Background: the rotating top of a drone's outrunner motor. It links shaft, magnets and propeller, and the windings below it need cooling air.

Heights are from the top of the upper bearing's inner ring.

- Shaft: 12 mm, pressed in. The bell also rests on that inner ring, which is about 17 mm across.
- Magnet ring: 104 mm outside, 100.4 mm bore, top edge at 6 mm. It must run true to the shaft.
- The windings reach 2 mm high, out to a radius of 46 mm.
- Propeller hub: four M4 screws on a 30 mm circle. Two bolt heads, 13 mm across and 40 mm from the axis, hang 1.5 mm below its face.
- Load: 240 N of thrust, 11 N m of torque, 4500 rpm.
- Rain and spray fall from above.
- Quantity: 1,200 a year.

Magnets must run true to the shaft, so I turn the bell from 6061-T6 and cut the shaft's bore and the magnet ring's spigot in one chucking. A small boss rests on the bearing's inner ring, and the disc starts 3 mm up, 1 mm above the windings.

Eight pockets milled from below leave 4 mm spokes. These work as a fan. The pockets stop under a 2 mm roof and break through only near the rim, where the top steps down. Air leaves there, and rain has no straight way to the middle. At the rim, 11 N m is about 28 N on each spoke, so they can be thin.

The hub stands on a raised centre 44 mm across. The disc round it lies 2 mm lower, which clears the hanging bolt heads by 0.5 mm. The four M4 threads are 14 mm deep.

The model, in FreeCAD:

```python
"""Motor bell. Its spokes work as a fan and throw the cooling air out at the rim.

The top of the upper bearing's inner ring, from which the brief measures heights, is at z = 80.
"""

import math
import FreeCAD as App
import Part
from FreeCAD import Vector

Z = Vector(0, 0, 1)


def ring_of(radius, count, start=0):
    turns = [math.radians(start + 360 * k / count) for k in range(count)]
    return [(radius * math.cos(t), radius * math.sin(t)) for t in turns]


BEARING = (12, 28, 8)
MOTOR_D = 104
RING_Z = (57, 86)
BELL_TOP = 97
BELL_UNDER = [(8.25, 80), (8.25, 83), (49.7, 83), (50.17, 83.5), (50.17, RING_Z[1]), (52, RING_Z[1])]
BELL_OVER = [(21.5, BELL_TOP), (22, 96.5), (22, 95), (43, 95), (44, 94), (44, 91), (51, 91), (52, 90)]
VENTS, VENT_R, VENT_SPOKE, VENT_TOP = 8, (21, 48.5), 4, 93
HUB_SCREW_R = 15


def turned(profile):
    """Revolves (radius, height) points about the z axis."""
    points = [Vector(r, 0, z) for r, z in profile]
    return Part.Face(Part.makePolygon(points + points[:1])).revolve(Vector(0, 0, 0), Z, 360)


def vent_pockets():
    ring = Part.makeCylinder(VENT_R[1], VENT_TOP).cut(Part.makeCylinder(VENT_R[0], VENT_TOP))
    spoke = Part.makeBox(MOTOR_D / 2, VENT_SPOKE, VENT_TOP, Vector(0, -VENT_SPOKE / 2, 0))
    spokes = [spoke.rotated(Vector(0, 0, 0), Z, 360 * k / VENTS) for k in range(VENTS)]
    pockets = []
    for pocket in ring.cut(spokes).Solids:
        corners = [e for e in pocket.Edges if e.BoundBox.ZLength > VENT_TOP / 2]
        pockets.append(pocket.makeFillet(4.2, corners))
    return pockets


HUB_SCREWS = ring_of(HUB_SCREW_R, 4, 45)
BELL_BORES = [Part.makeCylinder(4 / 2, 14, Vector(x, y, BELL_TOP), Vector(0, 0, -1)) for x, y in HUB_SCREWS]

bell = turned([(BEARING[0] / 2, BELL_UNDER[0][1]), *BELL_UNDER, *BELL_OVER[::-1], (BEARING[0] / 2, BELL_TOP)])
bell = bell.cut(vent_pockets())
bell = bell.cut(BELL_BORES)

result = bell.removeSplitter()
Part.show(result)
```
